Each pole of a two-pole breaker is switched by a handle that turns 38 degrees, plus 2 degrees past off to reset. Take the pivot axis as datum, with the lever pointing straight forward. Bearing holes of 2.75 mm lie in pads 10.2 mm apart and end 7.2 mm from the middle; the housing bore is 18.6 mm, and its front window, 14.5 mm high, must stay covered. A tie bar grips the lever from 17 to 21.5 mm ahead, through an opening 10.1 × 7.3 mm with 2 mm wide barbs, 6.36 mm apart and 1.6 mm deep, at its rear. Behind, the contact carrier's two fingers, 1.21 mm thick and 9.8 mm over their outsides, pivot on 0.8 mm tip radii 16 mm from the axis, 9 degrees above centre. They swing 89 degrees and press with 25 N. A spring 6.2 mm thick passes between them to the cradle, a plate 1.52 mm thick that comes within 6.8 mm of the axis. At off, the cradle's 2.5 mm reset pin lies 17 mm away at 26 degrees. A hand gives each lever 20 N at 19 mm. An arc burns nearby; 600,000 are needed yearly.

The hand must move the carrier's pivot without being able to hold the carrier itself. So the fingers sit in open V seats that span 99 degrees: their 89 degrees of swing and 5 more at each end.

BMC is used because the hub faces the arc chamber and must not melt. The handle is moulded in one piece with its trunnions and parted in its middle plane. The 18 mm hub keeps the window covered as it turns.

A slot from 6.3 to about 6.6 mm wide, open to the rear, lets the cradle and the spring in and leaves two cheeks for the seats. Above the seats, horn faces meet the reset pin at off, so only a push past off lifts it.

The lever is 9.8 × 7 mm. Grooves 0.35 mm deep in its top and bottom catch the tie's barbs. The 2.5 mm trunnions carry hand and spring together: (20 + 25) / 2 = 22.5 N acts about 1.15 mm out, and 22.5 × 1.15 / 1.53 mm³ gives 17 MPa.

The part in CadQuery (millimetres):

```python
"""Handle."""

from math import atan2, cos, degrees, dist, radians, sin
import cadquery as cq

DRAFT = 0.5
HUB = (2.5, 85.5)
HUB_R = 9
TILT = 19
LEVER_L, LEVER_T, LEVER_W, BARB = 21.8, 7, 9.8, 0.35
TIE_BACK = 17
TIE_LIP = 1.6
TRUNNION_D, TRUNNION_L = 2.5, 14
HANDLE_SLOT = [(1.2, -3.15), (40, -3.55), (40, 3.55), (1.2, 3.15)]  # for cradle and spring
SEAT_R = 16
SEAT_ANGLE = 9
OPEN_ANGLE = -51
FINGER_R = 0.8
FINGER_ANGLE = 18
NECK = 1.2
SEAT_SPARE = 5
HORN_ANGLE = 35
RESET_PIN = (14.5, 97.5)
PIN_D = 2.5


def polar(origin, length, angle):
    return origin[0] + length * cos(radians(angle)), origin[1] + length * sin(radians(angle))


def bearing(start, end):
    return degrees(atan2(end[1] - start[1], end[0] - start[0]))


def outline(points):
    return cq.Sketch().polygon([*points, points[0]])


def drafted(sketch):
    """Extrudes half of a moulded feature, which narrows by the draft from the middle plane."""
    return cq.Workplane("XY").placeSketch(sketch).extrude(LEVER_W / 2, taper=DRAFT)


seat, horn = polar((0, 0), SEAT_R, SEAT_ANGLE), HORN_ANGLE - TILT
face = polar(polar((0, 0), dist(HUB, RESET_PIN), bearing(HUB, RESET_PIN) - TILT), PIN_D / 2, horn - 90)  # of the horn that resets the cradle
swing = (FINGER_ANGLE + OPEN_ANGLE - TILT - SEAT_SPARE, -1), (FINGER_ANGLE + TILT + SEAT_SPARE, 1)  # with room to reset, and for the contacts to wear
lips = [polar(polar(seat, NECK / 2 + 0.08, way + 90 * side), run, way) for way, side in swing for run in (0, 9)[::-side]]
top, neck = LEVER_T / 2, LEVER_T / 2 - BARB
tie_front, tie_end = 0.1 - TIE_BACK, -TIE_BACK - TIE_LIP - 0.05

arm = outline(
    [(-7, top + 1.8), (-8.3, top), (tie_front, top), (tie_front, -top), (-8.3, -top), (-7, -top - 1.8)]
).vertices(">>X[1]").fillet(1.5).reset()
tie_seat = outline([(-10, neck), (-20, neck), (-20, -neck), (-10, -neck)])
tail = outline(
    [(tie_end, top), (-LEVER_L, top), (-LEVER_L, -top), (tie_end, -top)]
).vertices("<X").fillet(0.7).reset()
reset_horn = (
    outline([polar(face, -16, horn), (3, -8), (16.5, -2.6), (18.2, -1.5), polar(face, 1.6, horn)])
    .vertices(cq.selectors.NearestToPointSelector((16.5, -2.6, 0))).fillet(1).reset()
    .vertices(">Y").fillet(0.5).reset()
)

# V seat of the carrier
seat_round = cq.Workplane("XY").center(*seat).circle(FINGER_R + 0.05).extrude(LEVER_W, taper=-DRAFT)
seat_vee = cq.Workplane("XY").polyline(lips).close().extrude(LEVER_W, taper=-DRAFT)

handle = (
    cq.Workplane("XY")
    .circle(HUB_R)
    .extrude(LEVER_W / 2, taper=DRAFT)
    .union(drafted(arm))
    .union(drafted(tie_seat))
    .union(drafted(tail))
    .union(drafted(reset_horn))
    .cut(seat_round)
    .cut(seat_vee)
    .mirror("XY", union=True)
)
trunnion = cq.Workplane("XY").circle(TRUNNION_D / 2).extrude(TRUNNION_L / 2, both=True)
slot = cq.Workplane("XZ").polyline(HANDLE_SLOT).close().extrude(15, both=True)

result = handle.union(trunnion).cut(slot)
```
